Design the removable front cover that keeps dust off the motor and control board of a high-power laser head. The datum is its flat seat, with x from the centre and z from the lower edge; the seat is 96 × 96. Four M4 × 25 screws at x = ±42.5, z = 16 and 86 go on through a 5 mm plate into the housing. A motor 42 square stands 20 out of the seat, centred at z = 43.5. In front of it a board 64 × 36, centred at z = 46, has its face 23.6 out, screw heads at 26.6 and cables up to 33.5 out within x = ±24 and z = 25 to 84. The cables come in through two notches in the face behind the seat, 9 wide and 2.5 deep: one at x = 26 from the upper edge down to z = 84, one at x = 28.5 from the lower edge up to z = 12. In each a rubber pad, 5 long and centred 3.25 from that edge, closes round the cable; it stands 0.5 proud, and the cover must press it down. The block above has a front 54 wide at 37 out, falling back to 21 at x = ±48. The block below is 54 wide at 19 out, falling back to 3. The cover should meet both flush. 400 are needed each year.

The neighbours set the outside: 37 mm deep at the top, with two corner facets, and three more facets below z = 21 that lead back to the lower block. Only the sides depart from them: between z = 20 and 76 they swell up to 3 mm past the seat, so the cover is 102 wide there. I mill it from a block of 6061-T6 and face the facets on an angle plate.

The inside is stepped to follow the facets. It is 69 wide for the first 10 mm, 66 wide to 29.5 mm for the board, and only 53 wide to 35 mm, where the cables turn. At 66 wide the deepest step would break through the corner facets. As drawn, the front wall is 2 mm and the facets keep at least 1.9 mm.

An O-ring lies in a groove 1.9 wide and 1.15 deep round the room, between two walls, so it stays put when the cover is off. It runs over both cable pads. The screw heads sit 14 mm from the seat, so M4 × 25 screws reach the housing. Pocket corners have 5 and 7 mm radii for the cutter.

The model, in build123d:

```python
"""Power front cover. Its seat lies at y = -47 and it stands out toward -y; x and z are as in the brief."""

from collections import namedtuple
from functools import cache
from build123d import *

FRONT = (0, -1, 0)
BACK = (0, 1, 0)
HERE = Location()
CENTRE = [(0, 0)]
PITCH = {2: 0.4, 3: 0.5, 4: 0.7, 5: 0.8, 6: 1, 8: 1.25}  # ISO 261, coarse
CLEAR = {2: 2.4, 3: 3.4, 4: 4.5, 5: 5.5, 6: 6.6, 8: 9}  # ISO 273, medium
COUNTERBORE = {2: 4.3, 3: 6.2, 4: 7.8, 5: 9.5, 6: 11, 8: 14.5}
POINT = 0.6  # height of a 118 degree drill point over its radius
LEAD_IN = 0.3
CORD_DEPTH = 1.15
LAND, GROOVE = 0.8, 1.9  # inner wall and width of an O-ring groove in a face
Bolts = namedtuple("Bolts", "d length points sink grip")


def pairs(*points):
    return [(s * u, v) for u, v in points for s in (-1, 1)]


def mirrored(*points):
    """A whole outline from its right half."""
    return [*points, *[(-u, v) for u, v in reversed(points) if u]]


def in_space(way, level, point):
    """A point (x, y), (x, z) or (y, z) of the face that looks along way and lies at level."""
    k = [abs(c) for c in way].index(1)
    return Vector(*point[:k], level, *point[k:])


def spots(way, level, points, at=HERE):
    """Places on a face, each with its z axis pointing out of the face."""
    return [at * Plane(in_space(way, level, p), z_dir=way).location for p in points]


def stages(steps):
    """The diameters, depths and ends of a stepped hole. A tapped or reamed step brings its pilot hole."""
    out = []
    for kind, d, depth, *fine in steps:
        out.append((d, depth, kind == "drill"))
        if kind == "tap":
            pitch = fine[0] if fine else PITCH[d]
            out.append((round(d - pitch + 0.01, 1), depth + 2 * pitch, True))
        if kind in ("ream", "pin"):
            out.append((round(d - 0.2, 1), depth + 0.6, True))
    out.sort(key=lambda s: (-s[0], -s[1]))
    return [s for k, s in enumerate(out) if all(s[1] > wider[1] for wider in out[:k])]


@cache
def hole_shape(steps):
    parts, top = stages(steps), 0
    outline = [(0, 0)]
    for k, (d, depth, pointed) in enumerate(parts):
        outline += [(d / 2, -top), (d / 2, -depth)]
        top = depth + pointed * POINT * (d - (parts[k + 1][0] if k + 1 < len(parts) else 0)) / 2
    if steps[0][0] in ("ream", "bore"):
        outline[1:2] = [(parts[0][0] / 2 + LEAD_IN, 0), (parts[0][0] / 2, -LEAD_IN)]
    return Solid.revolve(Face(Wire.make_polygon([(r, 0, z) for r, z in [*outline, (0, -top)]])), 360, Axis.Z)


def bore(places, *steps):
    """Stepped holes; a step is (kind, diameter, depth), of the kinds drill, flat, tap, ream, bore and pin (reamed, with no lead-in)."""
    with Locations(*places):
        add(hole_shape(steps), mode=Mode.SUBTRACT)


def seat(bolts, places, depth=None):
    """Clearance holes, with their counterbores."""
    sunk = [("flat", COUNTERBORE[bolts.d], bolts.sink)] if bolts.sink else []
    bore(places, *sunk, ("drill", CLEAR[bolts.d], (depth or bolts.sink + bolts.grip) + 0.3))


def seats(bolts, way, level, depth=None, at=HERE):
    seat(bolts, spots(way, level, bolts.points, at), depth)


def rounded(way, level, points, radius):
    wire = Wire.make_polygon([in_space(way, level, p) for p in points])
    face = Face(wire)
    return face.fillet_2d(radius, face.vertices()) if radius else face


def box(u0, v0, u1, v1):
    return [(u0, v0), (u1, v0), (u1, v1), (u0, v1)]


def prism(way, level, points, height, radius=0, mode=Mode.ADD, at=HERE):
    """An outline on a face, drawn out of it."""
    extrude(rounded(way, level, points, radius).moved(at), amount=height, dir=(at * Pos(way)).position - at.position, mode=mode)


def pocket(way, level, points, depth, radius=0, at=HERE):
    """An outline on a face, sunk into it."""
    inward = (at * Pos(-Vector(way))).position - at.position
    extrude(rounded(way, level, points, radius).moved(at), amount=depth, dir=inward, mode=Mode.SUBTRACT)


def around(way, level, room, radius, by):
    """A line that runs round a room's mouth at this distance; a room that is CENTRE is round."""
    if room == CENTRE:
        return Wire.make_circle(radius + by, Plane(in_space(way, level, *room), z_dir=way))
    return rounded(way, level, room, radius).outer_wire().offset_2d(by)


def seal_groove(way, level, room, radius, at=HERE):
    """The groove round a room's mouth that holds an O-ring between two walls."""
    inner, outer = (around(way, level, room, radius, by) for by in (LAND, LAND + GROOVE))
    extrude(Face(outer, [inner]).moved(at), amount=CORD_DEPTH, dir=(at * Pos(-Vector(way))).position - at.position, mode=Mode.SUBTRACT)


def facet(a, b, c, both=True):
    """Cuts off what lies outside the plane through three points, and likewise on the left."""
    for s in (1, -1) if both else (1,):
        p, q, r = (Vector(s * x, y, z) for x, y, z in (a, b, c))
        normal = (q - p).cross(r - p)
        outward = normal if normal.X * p.X + normal.Y * p.Y > 0 else -normal
        split(bisect_by=Plane(p, z_dir=outward), keep=Keep.BOTTOM)


def blend(part, x, heights, radius=5):
    """Rounds the inside corners that run along y, at these heights on both sides."""
    fillet([e for e in part.edges().filter_by(Axis.Y) if abs(abs(e.center().X) - x) < 0.01 and min(abs(e.center().Z - z) for z in heights) < 0.01], radius)


LARGE = 50
POWER_TRAVEL = (-7.5, 15)
Drive = namedtuple("Drive", "drum band seat lens lens_z post rail rail_holes travel")
SHORT_DRIVE = Drive(16, 0.025, 42, LARGE, 12, 25, 70, (-30, 30), POWER_TRAVEL)
HOLDING = 5
HALF = 48
NOSE_Y = -84
NOSE_HALF = 27
SHOULDER_Y = -68
CHIN_Y = -66
CHIN_CORNER = -50


def chin(height):
    """The three facets that lead the cover back to the block below."""
    facet((0, NOSE_Y, height), (10, NOSE_Y, height), (0, CHIN_Y, 0), both=False)
    facet((NOSE_HALF, NOSE_Y, height), (NOSE_HALF, CHIN_Y, 0), (HALF, CHIN_CORNER, 0))


POWER_HEIGHT = 96
POWER_FRONT, POWER_SEAM = -SHORT_DRIVE.seat, -SHORT_DRIVE.seat - HOLDING
POWER_WING = [(HALF, 20), (HALF + 3, 28), (HALF + 3, 68), (HALF, 76)]
POWER_COVER_BOLTS = Bolts(4, 25, pairs((42.5, 16), (42.5, 86)), 23, POWER_FRONT - NOSE_Y - 23)
POWER_ROOM = box(-34.5, 5, 34.5, 91)

with BuildPart() as cover:
    prism(FRONT, POWER_SEAM, mirrored((HALF, 0), *POWER_WING, (HALF, POWER_HEIGHT)), POWER_SEAM - NOSE_Y)
    blend(cover, HALF, [POWER_WING[0][1], POWER_WING[-1][1]], 10)  # the cutter's radius in the inside corners
    facet((NOSE_HALF, NOSE_Y, 0), (NOSE_HALF, NOSE_Y, POWER_HEIGHT), (HALF, SHOULDER_Y, 0))
    chin(21)
    pocket(BACK, POWER_SEAM, POWER_ROOM, 10, 7)
    pocket(BACK, POWER_SEAM, box(-33, 21, 33, 91), 29.5, 5)
    pocket(BACK, POWER_SEAM, box(-26.5, 24, 26.5, 91), 35, 5)
    seal_groove(BACK, POWER_SEAM, POWER_ROOM, 7)
    seats(POWER_COVER_BOLTS, FRONT, NOSE_Y, POWER_SEAM - NOSE_Y)

result = cover.part
```
